- Purpose: cross-member low at the back of a tracked mower's frame. It keeps the two tracks from spreading or leaning.
- Datum: the mower's middle, the ground, and the front face of the rear bulkhead.
- Ends meet two upright side plates, whose inner faces are 297 mm either side of the middle.
- Under each end a 4 mm gusset, centred 30 mm forward of the bulkhead, is welded to the side plate and to 80 mm of the member's underside. It carries the track's moment across.
- The bulkhead lies against its rear. Tow eyes stand on the bulkhead's other face, 240 mm either side of the middle and 143 mm above the ground, and need backing there.
- Room: 115 mm forward of the bulkhead, where the mowing deck swings; from 100 to 180 mm above the ground.
- Worst load: 1,720 N on one track, 93 mm outside the side plate's inner face.
- Rain, mud and wet grass.
- 300 a year, one per mower.

One loaded track bends this member by 1,720 N × 93 mm = 160 N m, and a mower that twists can come from either side. A square box section resists bending both ways and gives flat faces to the bulkhead and side plates.

I choose 50 × 50 × 2 mm tube in S235. With its rounded corners its section modulus is about 5,740 mm³, so the stress is 28 MPa. A 30 mm tube of the same wall would hold at about 86 MPa, but has only a fifth of the stiffness, and stiffness is what keeps the tracks parallel.

Sawn square to 594 mm, it fills the space between the plates. Centred 150 mm above the ground, it covers the height of the tow eyes. The ends are closed by welding, so a 5 mm hole in the underside vents the tube and drains it after coating.

The part in build123d (millimetres):

```python
"""Rear tube. Keeps the tracks from spreading, low down behind the deck.

The origin is the tube's centre: on the mower's middle, 150 above the ground and 25 forward of the bulkhead's front face.
x runs across the mower, y to the rear, z up.
"""

from build123d import *

SHELL_X = 305
SKIN = 1.5
SHELL_IN = SHELL_X - SKIN
WALL_T = 4
SHELL_GAP = 2.5
WALL_X = SHELL_IN - SHELL_GAP
WALL_IN = WALL_X - WALL_T
FRAME_TUBE_W = 50
TUBE_WALL = 2
VENT_D = 5
width = FRAME_TUBE_W
wall = TUBE_WALL
length = 2 * WALL_IN

with BuildPart() as tube:
    with BuildSketch(Plane.YZ):
        RectangleRounded(width, width, 1.5 * wall)
        RectangleRounded(width - 2 * wall, width - 2 * wall, wall / 2, mode=Mode.SUBTRACT)
    extrude(amount=length / 2, both=True)
    with Locations((0, 0, wall - width / 2)):  # vent for welding and coating
        Cylinder(VENT_D / 2, 2 * wall, align=(Align.CENTER, Align.CENTER, Align.MAX), mode=Mode.SUBTRACT)

result = tube.part
```
